One beam on each side of a tracked mower holds the road wheels and carries half the machine.

Datum: ground level, midway along the wheels; x to the rear.

- Four 160 mm wheels on M20 bolts, at x = ±140 and ±420, 110 mm up. Hubs and spacers fill 162 mm of each bolt.
- Track tensioner and drive stand on a flat top at 205 mm. Separate stiffeners take the drive's torque.
- Frame pads, 90 mm long, meet the beam's inner side at x = -420, -22 and 380, from 142 to 198 mm up.
- Front idler: 210 mm diameter, 28 mm wide, axis at x = -549, 239 mm up; it slides back 52 mm.
- Rear sprocket: 268 mm over its teeth, axis at x = 536, 272 mm up.
- Load: 4 kN at the middle, with only the end wheels on the ground.
- Mud and stones.
- 600 a year.

Wheels need a wall on both sides and the tensioner needs a flat roof, which makes an inverted channel. I laser-cut it from 3 mm S355 and fold it twice, 168 mm wide outside and 162 inside. The wheels' tops clear the roof by 12 mm.

The walls drop to 81 mm above ground at the axles, which leaves 29 mm of metal round each bolt's centre. Between wheels they arch up to 105 mm, so that mud can fall out. The section is weakest there, 100 mm deep. With 4 kN in the middle of 840 mm the moment is 840 N m, and the lower edge sees about 53 MPa.

The roof is notched at both ends. In front, 75 × 44 mm lets the idler run back. At the rear, 22 mm keeps the sprocket's teeth about 5 mm away. Axle holes are 20.5 mm. Open edges are broken by 0.3 mm.

The model, in CadQuery:

```python
"""Track beam."""

import cadquery as cq

SIDES = (-1, 1)
EDGE_BREAK = 0.3  # brushed onto the open edges of pieces too large to tumble, before they are coated
BAND_T = 16
TREAD_H = 14
WHEEL_D, WHEEL_PITCH, WHEEL_COUNT = 160, 280, 4
AXLE_Z = WHEEL_D / 2 + BAND_T + TREAD_H
WHEEL_XS = [WHEEL_PITCH * (i - (WHEEL_COUNT - 1) / 2) for i in range(WHEEL_COUNT)]
AXLE_HOLE = 20.5
BEAM_T, BEAM_W, BEAM_TOP, BEAM_HALF = 3, 168, 205, 436
BEAM_LOBE_R, BEAM_LOBE_L, BEAM_SCALLOP_Z, BEAM_NOTCHES = 29, 36, 105, ((75, 44), (22, 136))


def bar(width, top, r):
    """A bar along x, from below the beam up to top, with its upper long edges rounded."""
    return (
        cq.Workplane("XY", origin=(0, 0, bottom - 1))
        .rect(2 * (BEAM_HALF + BEAM_LOBE_R), width)
        .extrude(top - bottom + 1)
        .edges("|X and >Z")
        .fillet(r)
    )


def burr(edge):
    """What the brush takes off a folded sheet: a chamfer along a straight edge, from bend to bend."""
    plane = cq.Plane(edge.startPoint(), cq.Vector(0, 0, 1), edge.tangentAt(0))
    return cq.Workplane(plane).polygon(4, 2 * EDGE_BREAK).extrude(edge.Length())


bottom = AXLE_Z - BEAM_LOBE_R
shoulder = BEAM_TOP - 4 * BEAM_T
toe = WHEEL_XS[-1] + BEAM_LOBE_L

# folded channel
beam = bar(BEAM_W, BEAM_TOP, 2.5 * BEAM_T).cut(bar(BEAM_W - 2 * BEAM_T, BEAM_TOP - BEAM_T, 1.5 * BEAM_T))

# side outline, with a lobe at each wheel and a scallop between
side = cq.Workplane("XZ", origin=(0, BEAM_W, 0)).moveTo(-toe, bottom)
for x in WHEEL_XS[:-1]:
    side = side.lineTo(x + BEAM_LOBE_L, bottom).threePointArc(
        (x + WHEEL_PITCH / 2, BEAM_SCALLOP_Z), (x + WHEEL_PITCH - BEAM_LOBE_L, bottom)
    )
side = (
    side.lineTo(toe, bottom)
    .lineTo(BEAM_HALF, shoulder)
    .lineTo(BEAM_HALF, BEAM_TOP + 1)
    .lineTo(-BEAM_HALF, BEAM_TOP + 1)
    .lineTo(-BEAM_HALF, shoulder)
    .close()
    .extrude(2 * BEAM_W)
    .edges("|Y")
    .edges("<X or >X")
    .fillet(BEAM_LOBE_R)
)
beam = beam.intersect(side)

# room for idler and sprocket
for way, (depth, width) in zip(SIDES, BEAM_NOTCHES):
    beam = beam.cut(
        cq.Workplane("XY", origin=(way * BEAM_HALF, 0, BEAM_TOP))
        .rect(2 * depth, width)
        .extrude(-BEAM_T)
        .edges("|Z")
        .fillet(8)
    )

# brushed edges: round the sides, then the straight ones of the top
beam = beam.edges().filter(lambda e: e.Center().z < shoulder and e.Length() > 1.1 * BEAM_T).chamfer(EDGE_BREAK)
top_edges = beam.edges("|X or |Y").filter(
    lambda e: e.Center().z > BEAM_TOP - 2 * BEAM_T and e.Length() < BEAM_HALF  # the bend lines are longer
)
for edge in top_edges.vals():
    beam = beam.cut(burr(edge))

# axle holes keep their edges: screws and nuts cover them
beam = beam.cut(
    cq.Workplane("XZ", origin=(0, BEAM_W, 0))
    .pushPoints([(x, AXLE_Z) for x in WHEEL_XS])
    .circle(AXLE_HOLE / 2)
    .extrude(2 * BEAM_W)
)

result = beam
```
